Small pulley wanted for the motor that drives a vacuum's brush roller. Heights are from the inner floor of its drive case.

The motor's 2 mm shaft ends at 8.5 mm, with a knurl 0.2 mm over size from 4.5 to 7.5 mm. Two screw heads, 8.5 mm either side of the shaft, stand 2.4 mm high and come within 5.7 mm of the axis. The belt has round teeth at 2 mm pitch, is 6 mm wide and runs from 7.3 to 13.3 mm. Its other pulley has 44 teeth and a flange only on the inner side, with its face at 7 mm. Over our pulley the case's cover has a recess 14.9 mm across, with its roof at 15 mm.

The motor runs at 8,300 rpm and the large pulley should turn at about 3,000. The torque here peaks at 12 mN m. Yearly need: 60,000.

44 x 3,000 / 8,300 gives 16 teeth, and a body 9.7 mm across.

The large pulley guides the belt on the inner side, so this one has its flange on the outer side, from 13.5 mm. Between the two flanges the belt has 6.5 mm for its 6 mm. The flange is 12.7 mm across and stands 0.9 mm above the belt's back. It ends at 14.5 mm, 0.5 mm under the cover.

The shaft ends well below the belt's outer edge. A slim hub therefore reaches down to 0.5 mm, between the screw heads, and gives the 1.98 mm bore 8 mm of grip, including the whole knurl. At 5.6 mm across, the hub passes the heads with room to spare. Beyond the shaft's end the body is hollowed to 4.6 mm, to avoid a thick lump.

Acetal gives smooth teeth that need no grease, and yields over the knurl. The mould parts at the flange, without slides.

The model, in CadQuery:

```python
"""Motor pulley."""

import math
import cadquery as cq

THIN = 2
DRAFT, RIB_DRAFT = 1, 0.6
LEAD_IN = 0.3
LONG_SHAFT_L = 10.5
PIN_SEAT = 1.98
END_PLAY = 0.2
BELT_PITCH = 2
SMALL_PULLEY = 16
BELT_LAND = 0.254
PULLEY_Z = (7, 13.7)
MOTOR_FLANGE_D, MOTOR_FLANGE_Z = 12.7, (13.5, 14.5)  # the two pulleys are flanged on opposite sides, so that the belt runs between them


def tan(angle):
    return math.tan(math.radians(angle))


def pulley_teeth(teeth, z0, z1):
    """A toothed cylinder with GT2 grooves, one of them on +x."""
    r = teeth * BELT_PITCH / 2 / math.pi - BELT_LAND
    plane = cq.Workplane("XY", origin=(0, 0, z0))
    grooves = plane.polarArray(r - 0.15, 0, 360, teeth).circle(0.65).extrude(z1 - z0)
    return plane.circle(r).extrude(z1 - z0).cut(grooves)


bottom, top = 0.5, MOTOR_FLANGE_Z[1]
teeth_z = PULLEY_Z[0] - END_PLAY
socket_z = LONG_SHAFT_L - THIN

hub = (
    cq.Workplane("XY", origin=(0, 0, bottom))
    .circle(5.6 / 2)
    .extrude(teeth_z - bottom, taper=-RIB_DRAFT)
)
flange = (
    cq.Workplane("XY", origin=(0, 0, MOTOR_FLANGE_Z[0]))
    .circle(MOTOR_FLANGE_D / 2)
    .extrude(top - MOTOR_FLANGE_Z[0])
)

# the pin seat with its lead-in, and the drafted socket above it
bore = (
    cq.Workplane("XZ")
    .polyline([
        (0, bottom),
        (PIN_SEAT / 2 + LEAD_IN, bottom),
        (PIN_SEAT / 2, bottom + LEAD_IN),
        (PIN_SEAT / 2, socket_z),
        (4.6 / 2 - (top - socket_z) * tan(DRAFT), socket_z),
        (4.6 / 2, top),
        (0, top),
    ])
    .close()
    .revolve(360, (0, 0, 0), (0, 1, 0))
)

result = (
    hub
    .union(pulley_teeth(SMALL_PULLEY, teeth_z, MOTOR_FLANGE_Z[0]))
    .union(flange)
    .cut(bore)
)
```
